In a robot's wrist, a toothed belt slows a small motor by 1.5 to 1 on its way to a 12 mm shaft. The belt is 9 mm wide with round teeth at 5 mm pitch, and the motor's pulley has 20 teeth and flanges. Measured back from the shaft's end, the belt's middle lies at 2 mm, a 4 × 4 × 8 key is centred at 5.5, and the shaft's ball bearing ends at 11, level with the housing round it. The bearing's inner ring, 18 mm across, must be clamped; its outer ring must stay free. An M5 thread is in the shaft's end, and a cover lies 9 mm beyond. Peak torque 3.5 N m at up to 3,400 rpm; 300 a year.

A ratio of 1.5 against 20 teeth means 30 teeth, and so 46.6 mm outside. Aluminium 6061-T6 keeps the spinning mass low. The blank is turned, the tooth grooves are milled and the keyway is broached.

The key carries 3.5 N m / 6 mm = 580 N. On its 4 mm of straight flank, 1.5 mm deep in the hub, that is about 97 MPa, which the alloy takes.

The toothed part is 12 mm wide for the 9 mm belt. It needs no flanges, because the motor's pulley guides the belt. A 3 mm nose holds it clear of the housing and narrows to 15.6 mm, so it presses on the bearing's inner ring alone. In front, a 20 mm recess takes the washer and most of the end screw's head. The bore ends 0.5 mm past the shaft, so the washer clamps the pulley and not the shaft's end.

CAD program (FreeCAD, mm):

```python
"""Twist pulley. z runs along the shaft toward the cover; the shaft's end is at z = 70, and its bearing ends at z = 59."""

import math
import FreeCAD as App
import Part
from FreeCAD import Vector

LEAD = 0.5
BELT_PITCH = 5
BELT_LAND = 0.57
GROOVE_W, GROOVE_DEPTH = 3.4, 2.2
TWIST_BELT = (450, 30, 20)
SHAFT_D = 12


def turned(profile):
    """A profile of (radius, height), revolved about the z axis."""
    points = [Vector(r, 0, z) for r, z in profile]
    face = Part.Face(Part.makePolygon(points + points[:1]))
    return face.revolve(Vector(0, 0, 0), Vector(0, 0, 1), 360)


def pulley_radius(teeth):
    return round(teeth * BELT_PITCH / (2 * math.pi) - BELT_LAND, 2)


def cut_grooves(shape, teeth, start, end):
    r, w = pulley_radius(teeth), GROOVE_W / 2
    x0, x1 = r - GROOVE_DEPTH + w, r + GROOVE_DEPTH - w
    slot = Part.Wire([
        Part.LineSegment(Vector(x0, -w, start), Vector(x1, -w, start)).toShape(),
        Part.Arc(Vector(x1, -w, start), Vector(x1 + w, 0, start), Vector(x1, w, start)).toShape(),
        Part.LineSegment(Vector(x1, w, start), Vector(x0, w, start)).toShape(),
        Part.Arc(Vector(x0, w, start), Vector(x0 - w, 0, start), Vector(x0, -w, start)).toShape(),
    ])
    groove = Part.Face(slot).extrude(Vector(0, 0, end - start))
    grooves = [groove.rotated(Vector(0, 0, 0), Vector(0, 0, 1), i * 360 / teeth) for i in range(teeth)]
    return shape.cut(grooves).removeSplitter()


def cut_keyway(shape, d, start, end):
    keyway = Part.makeBox(d / 2 + 1.8, 4, end - start, Vector(0, -2, start))  # for a key 4 x 4, DIN 6885
    return shape.cut(keyway).removeSplitter()


def twist_pulley_profile():
    r, bore = pulley_radius(TWIST_BELT[1]), SHAFT_D / 2
    return [(bore + LEAD, 59), (7.8, 59), (9.5, 60), (9.5, 62), (r - LEAD, 62), (r, 62 + LEAD), (r, 74 - LEAD), (r - LEAD, 74),
            (10, 74), (10, 70.5), (bore, 70.5), (bore, 59 + LEAD)]


pulley = turned(twist_pulley_profile())
pulley = cut_grooves(pulley, TWIST_BELT[1], 62, 74)
pulley = cut_keyway(pulley, SHAFT_D, 59, 71)

result = pulley
Part.show(result)
```
